Lift for a 180 g quadcopter: this propeller turns clockwise seen from above, and two of the four rotors carry it. In hover it should give 0.44 N at about 12,200 rpm for 4.7 mN m; the top is 16,700 rpm, 9 mN m and, for strength, 1 N.

Datum is the motor's flat top, 12.4 mm across, on the rotor's axis. A 1.5 mm shaft stands 4.4 mm out of it. Two M1.6 threads, 2 mm deep, lie on a 9 mm circle, opposite each other. Outside the flat the motor's rim falls away to 0.4 mm below it at radius 8.3.

The next rotor's axis is 78.4 mm away and has a propeller of the same size. A guard rib stands 41.6 mm from the axis. The canopy's roof, 1.8 mm below the datum, begins 37.1 mm from the axis; nearer in, the canopy falls away steeply. Assemblers must be able to tell it from the anticlockwise kind. It will strike things at times. Quantity: 200,000 a year.

Power falls as the disc grows, so I go to 74.5 mm across. That leaves 3.9 mm to the next propeller and 4.3 mm to the rib; the tips pass 2.9 mm above the canopy's roof. Four blades give the area for 0.44 N at this speed; they flatten from 24° at radius 14 to 18° at 32.5.

I mould it in PA6, which survives strikes that would chip a stiffer plastic. The steady load is small: at 16,700 rpm the tip runs at 65 m/s, and ρv²/2 gives 2.4 MPa of pull for an even blade; the narrower root sees under 5. Lift bends it as well: 1 N is 0.25 N a blade, about 21 mm out from the hub, so 5 N·mm on a root some 6 mm wide and 1 mm thick, or 5 MPa more. That makes about 10 MPa, where moist PA6 yields near 40.

The hub is 12.4 mm across and 5 mm high. Its 1.55 mm bore centres on the shaft, and two M1.6 screws carry the torque, their heads in recesses 1.6 mm deep. Two pockets from below core out the thick hub. One sunk dot on top marks the clockwise hand. Lift and torque still need a thrust stand.

The part in CadQuery (millimetres):

```python
"""Propeller CW."""

import cadquery as cq

DRAFT = 0.7
CLEAR_M16 = 1.8
SHAFT_D = 1.5
HUB_D, HUB_H, HUB_PCD, HUB_RECESS = 12.4, 5, 9, 1.6
HUB_LEAD_IN = 0.45
DOT_D, DOT_H = 0.9, 0.25  # one dot on a clockwise propeller and on its arm, two on the others
BLADES, BLADE_EDGE = 4, 0.6
BLADE = [  # radius, leading edge (offset, height), trailing edge (offset, height), thickness, camber
    (4.8, (2.3, 4.1), (-2.5, 1.1), 1.4, 0.1),
    (9, (4.2, 4.5), (-4.6, 0.3), 1.3, 0.4),
    (14, (5.7, 4.7), (-6, -0.6), 1.2, 0.6),
    (20, (6, 4.6), (-6.1, -0.6), 1.1, 0.6),
    (27, (5.4, 4.1), (-5.6, 0), 1, 0.5),
    (32.5, (4.5, 3.5), (-5.1, 0.4), 0.9, 0.35),
    (35.8, (3.5, 3), (-4.2, 0.8), 0.85, 0.2),
    (37.2, (1.6, 2.4), (-2.3, 1.4), 0.8, 0.05),
]


def blade_section(radius, leading, trailing, thickness, camber, hand):
    (ay, az), (by, bz) = (hand * leading[0], leading[1]), (hand * trailing[0], trailing[1])
    my, mz = (ay + by) / 2, (az + bz) / 2 + camber
    edge = BLADE_EDGE / 2
    return (
        cq.Workplane("YZ", origin=(radius, 0, 0))
        .moveTo(ay, az + edge)
        .threePointArc((my, mz + thickness / 2), (by, bz + edge))
        .lineTo(by, bz - edge)
        .spline([(my, mz - thickness / 2), (ay, az - edge)], includeCurrent=True)
        .close()
        .val()
    )


hand = -1

blade = cq.Workplane(obj=cq.Solid.makeLoft([blade_section(*row, hand) for row in BLADE]))
prop = cq.Workplane("XY").circle(HUB_D / 2).extrude(HUB_H, taper=DRAFT)
for k in range(BLADES):
    prop = prop.union(blade.rotate((0, 0, 0), (0, 0, 1), k * 360 / BLADES))

# shaft hole with a lead-in at both ends
shaft_r = (SHAFT_D + 0.05) / 2
shaft = (
    cq.Workplane("XZ")
    .polyline([
        (0, 0),
        (shaft_r + HUB_LEAD_IN, 0),
        (shaft_r, HUB_LEAD_IN),
        (shaft_r, HUB_H - HUB_LEAD_IN),
        (shaft_r + HUB_LEAD_IN, HUB_H),
        (0, HUB_H),
    ])
    .close()
    .revolve(360, (0, 0), (0, 1))
)
dot = (
    cq.Workplane("XY", origin=(0, 0, HUB_H - DOT_H))
    .polarArray(HUB_PCD / 2, 225, 360, 1)
    .circle(DOT_D / 2)
    .extrude(DOT_H)
)
hub_screws = (
    cq.Workplane("XY")
    .polarArray(HUB_PCD / 2, 135, 360, 2)
    .circle(CLEAR_M16 / 2)
    .extrude(HUB_H)
)
recesses = (
    cq.Workplane("XY", origin=(0, 0, HUB_H - HUB_RECESS))
    .polarArray(HUB_PCD / 2 + 0.4, 135, 360, 2)
    .slot2D(0.8 + 3.4, 3.4)
    .extrude(HUB_RECESS + 1)
)
# cored out
cores = (
    cq.Workplane("XY")
    .polarArray(3.4, 45, 360, 2)
    .slot2D(6, 3, 90)
    .extrude(HUB_H - 1.3, taper=DRAFT)
)

result = prop.cut(shaft).cut(dot).cut(hub_screws).cut(recesses).cut(cores)
```
